One side of a control box on a moving carriage. The box is 422 mm long and 263 mm high inside its roof.

Positions are (along from the front, up from the floor); "in" is from the outer face.
- Floor: M5 threads at 38 and 392, 28 in. A key must reach bolts at 22 and 153, 26 in.
- Roof: M4 screws at 23 and 399, 12 in.
- Front panel and rear door: M4 screws 50 in, 14 and 245 up.
- Circuit board, 190 × 160 mm, on nine pressed-in standoffs with 4.2 mm seats: 184, 274, 364 along; 101, 176, 251 up.
- Snap-in 30 mm square vacuum switch at (48, 217). Three more may be added later at (148, 217), (48, 158) and (148, 158).
- Cable grommet, 14 mm, at (150, 58). M4 earth point at (396, 70).
- 200 a year.

Floor, roof, front panel and door each screw to this wall from another direction, so it is a shallow pan: 2 mm DC01, laser-cut, with a flange on all four edges, then powder-coated. A patch round the earth point is masked on the inside, so that the ring lug lies on bare steel.

The foot is 36 mm wide and takes the M5 screws. It also has two 12 mm holes, through which a long key reaches the bolts below. A switch added later at 148 along will reach 25 mm in, which is 3 mm into the way of the 8 mm key at 153, so it must be unclipped before that bolt is turned. The brief fixes both the bolt and the two places at 148. With these places 20 mm nearer the front, at 128, a switch would clear the key by 5 mm and could stay in; whether to move them is for the lead engineer to choose. The top lip is 20 mm wide. The front and rear returns are 62 mm wide, to bring nuts 50 mm in, and their 10 mm bend radius gives the box soft corners. Self-clinching nuts serve roof, front and door, since 2 mm sheet is too thin to tap.

The switch gets a 30 mm square opening. The three future places are only outlined by four slots each, 2 × 24 mm, and hang on at their corners until somebody knocks them out. Until then only 2 mm slits are open.

The slots lie just inside the 30 mm square, so that their outer edges stand 30 mm apart. Astride its edges they would leave a place 32 mm across, and the switch's barbs, which span only 31 mm, would not hold in it. The webs at the corners are 1.4 mm wide, and the stubs that they leave are filed away when a place is opened.

The part in build123d (millimetres):

```python
"""Box near wall."""

import math
from build123d import *

X, Y, Z = Vector(1, 0, 0), Vector(0, 1, 0), Vector(0, 0, 1)
LOW = (Align.CENTER, Align.CENTER, Align.MIN)
CUT = Mode.SUBTRACT


def grid(xs, ys, zs=(0,)):
    return [(x, y, z) for x in xs for y in ys for z in zs]


def row(pitch, count, middle=0):
    return [middle + (k - (count - 1) / 2) * pitch for k in range(count)]


CLEAR = {3: 3.4, 4: 4.5, 5: 5.5, 6: 6.6, 8: 9, 10: 11, 12: 13.5, 20: 22}  # ISO 273 medium
SHEET = 2
CLINCH_D = 5.4
CLINCH_STUD = (4, 12)
STANDOFF_D = 4.2
BOARD_HOLES_INSET = 5
BRIDGE_W = 312
BRIDGE_REAR = 348
BRIDGE_BOLTS = grid(row(260, 2), (-52, 79))
BRIDGE_KEY_D = 12
BOX_FRONT, BOX_H, BOX_CORNER, BOX_RETURN, BOX_FOOT, BOX_LIP = -74, 263, 10, 62, 36, 20
BOX_FOOT_SCREWS = grid([BRIDGE_W / 2 - 28], (-36, 318))
BOX_PANEL_SCREWS = grid(row(212, 2), (14, 245))
WALL_EARTH = (322, 70)
SWITCH_AT, SWITCH_SIDE, KNOCKOUTS = (-26, 217), 30, [(74, 217), (-26, 158), (74, 158)]
BOX_EYE, BOX_EYE_D = (76, 58), 14
ROOF_SCREWS = grid(row(BRIDGE_W - 24, 2), (BOX_FRONT + 23, BRIDGE_REAR - 23))
IO_BOARD, IO_BOARD_AT = (190, 160), (200, 176)


def block(x0, x1, y0, y1, z0, z1, mode=Mode.ADD):
    with Locations(((x0 + x1) / 2, (y0 + y1) / 2, (z0 + z1) / 2)):
        Box(abs(x1 - x0), abs(y1 - y0), abs(z1 - z0), mode=mode)


def pegs(points, way, d, length, mode=Mode.ADD):
    with Locations(*[Plane(p, z_dir=way) for p in points]):
        Cylinder(d / 2, length, align=LOW, mode=mode)


def holes(points, way, d, depth):
    pegs(points, way, d, depth, CUT)


def fold(panel, a, b, t, angle=90, r=None):
    """Adds a bend to the edge a-b of a sheet panel, which lies to the left of that edge; a positive angle
    folds toward the panel's +z. Gives the flange's plane: x runs from b to a, y away from the bend."""
    r = r or t
    start, end = panel.from_local_coords(a), panel.from_local_coords(b)
    along, rise = (start - end).normalized(), panel.z_dir * t
    axis = Axis(end + panel.z_dir * (t + r if angle > 0 else -r), along if angle > 0 else -along)
    revolve(Face(Wire.make_polygon([start, end, end + rise, start + rise])), axis, abs(angle))
    turn = lambda v: v.rotate(Axis((0, 0, 0), axis.direction), abs(angle))
    return Plane(axis.position + turn(end - axis.position), along, turn(panel.z_dir))


def flange(panel, a, b, t, outside, angle=90, r=None):
    """A plain flange that stands 'outside' high, measured over the bend."""
    plane = fold(panel, a, b, t, angle, r)
    with Locations(plane):
        Box(math.dist(a, b), outside - t - (r or t), t, align=Align.MIN)
    return plane


def board_holes(size):
    """No more than 90 apart."""
    spans = [side - 2 * BOARD_HOLES_INSET for side in size]
    return grid(*[row(span / math.ceil(span / 90), math.ceil(span / 90) + 1) for span in spans])


BOX_Y, BOX_L = (BOX_FRONT + BRIDGE_REAR) / 2, BRIDGE_REAR - BOX_FRONT


def wall_nuts(side):
    """On the outer faces of a wall's returns: the nuts for roof, front and door, each with the way inward."""
    return [([(x, y, BOX_H) for x, y, _ in ROOF_SCREWS if x * side > 0], -Z),
            *[([(x, y, z) for x, z, _ in BOX_PANEL_SCREWS if x * side > 0], way) for y, way in ((BOX_FRONT, Y), (BRIDGE_REAR, -Y))]]


def box_wall(side):
    """The near (1) or far (-1) wall with its four returns. Origin: on the box's floor, midway between the two walls and 74 behind the front; x points to the near wall, whose outer face lies at x = 156, y to the rear and z up."""
    panel = Plane((side * BRIDGE_W / 2, BOX_Y, 0), -side * Y, -side * X)
    x, low, high, gap = BOX_L / 2 - SHEET - BOX_CORNER, 2 * SHEET, BOX_H - 2 * SHEET, 0.5
    with BuildPart() as wall:
        with Locations(panel):
            block(-x, x, low, high, 0, SHEET)
        flange(panel, (gap - x, low), (x - gap, low), SHEET, BOX_FOOT)
        flange(panel, (x - gap, high), (gap - x, high), SHEET, BOX_LIP)
        flange(panel, (x, low + gap), (x, high - gap), SHEET, BOX_RETURN, r=BOX_CORNER)
        flange(panel, (-x, high - gap), (-x, low + gap), SHEET, BOX_RETURN, r=BOX_CORNER)
        holes([(side * u, y, 0) for u, y, _ in BOX_FOOT_SCREWS], Z, CLEAR[5], SHEET)
        holes([p for p in BRIDGE_BOLTS if p[0] * side > 0], Z, BRIDGE_KEY_D, SHEET)
        for points, way in wall_nuts(side):
            holes(points, way, CLINCH_D, SHEET)
        holes([(side * BRIDGE_W / 2, *WALL_EARTH)], -side * X, CLINCH_STUD[0], SHEET)
    return wall.part


IO_BOARD_HOLES = [(BRIDGE_W / 2, IO_BOARD_AT[0] + y, IO_BOARD_AT[1] + z) for y, z, _ in board_holes(IO_BOARD)]

with BuildPart() as wall:
    add(box_wall(1))
    with BuildSketch(Plane.YZ.offset(BRIDGE_W / 2)):
        with Locations(SWITCH_AT):
            Rectangle(SWITCH_SIDE, SWITCH_SIDE)
        with Locations(*KNOCKOUTS), PolarLocations((SWITCH_SIDE - SHEET) / 2, 4):  # inside the square, or the switch's barbs find no hold
            Rectangle(SHEET, SWITCH_SIDE - 3 * SHEET)
        with Locations(BOX_EYE):
            Circle(BOX_EYE_D / 2)
    extrude(amount=-SHEET, mode=CUT)
    holes(IO_BOARD_HOLES, -X, STANDOFF_D, SHEET)

result = wall.part
```
